Needed: the plate that carries the operator's controls on a benchtop tester, 120 a year. Positions are from its middle, x to the right and y up.

- It lies in a recess of 345 x 172 mm, on a floor with a window of 312 x 144 mm. Four M4 nuts are in that floor at x ±162, y ±77.
- A 7 inch display needs a cut-out of 192 x 138 mm at x -45, y 0. Its bezel is 198 x 146 mm.
- An emergency stop button needs a 22.3 mm hole at x 110, y 34. A palm may strike it with 100 N.
- A snap-in power switch needs a 23 mm hole at x 110, y -46.
- An earth stud is welded to the back at x 142, y -6.
- It is taken off for service, and is always in the operator's view.

The controls fix the openings, so what remains is the sheet, its edge and its stiffness. I laser cut it from 2 mm 5052-H32 aluminium and paint it black. It stays flat.

The outline is 340 x 167 mm, which leaves 2.5 mm all round in the recess, so the panel lifts out without scraping the paint. Four 4.5 mm holes take M4 screws, clear of the display's bezel.

The stop button sets the thickness. I take a strip 60 mm wide across the 144 mm window, with 37.7 mm left beside the hole. The button is 38 mm from one edge of the window and 106 mm from the other: 100 x 38 x 106 / 144 = 2,800 N mm. On a 2 mm section that gives about 111 MPa, well under the roughly 190 MPa at which this sheet yields.

The part in build123d (millimetres):

```python
"""Front panel."""

from build123d import *

CLEAR = {3: 3.4, 4: 4.5, 5: 5.5, 6: 6.6}
PANEL_W, PANEL_H, PANEL_T = 340, 167, 2
PANEL_SCREWS = [(x, y) for x in (-162, 162) for y in (-77, 77)]
DISPLAY_AT, DISPLAY_CUT = (-45, 0), (192, 138)  # standard cut-out of a 7 inch touch panel
STOP_AT, STOP_HOLE = (110, 34), 22.3  # standard hole of a 22 mm button
SWITCH_AT, SWITCH_HOLE = (110, -46), 23

with BuildPart() as panel:
    with BuildSketch():
        RectangleRounded(PANEL_W, PANEL_H, 1)
        with Locations(DISPLAY_AT):
            RectangleRounded(*DISPLAY_CUT, 1, mode=Mode.SUBTRACT)
        with Locations(STOP_AT):
            Circle(STOP_HOLE / 2, mode=Mode.SUBTRACT)
        with Locations(SWITCH_AT):
            Circle(SWITCH_HOLE / 2, mode=Mode.SUBTRACT)
        with Locations(*PANEL_SCREWS):
            Circle(CLEAR[4] / 2, mode=Mode.SUBTRACT)
    extrude(amount=PANEL_T)

result = panel.part
```
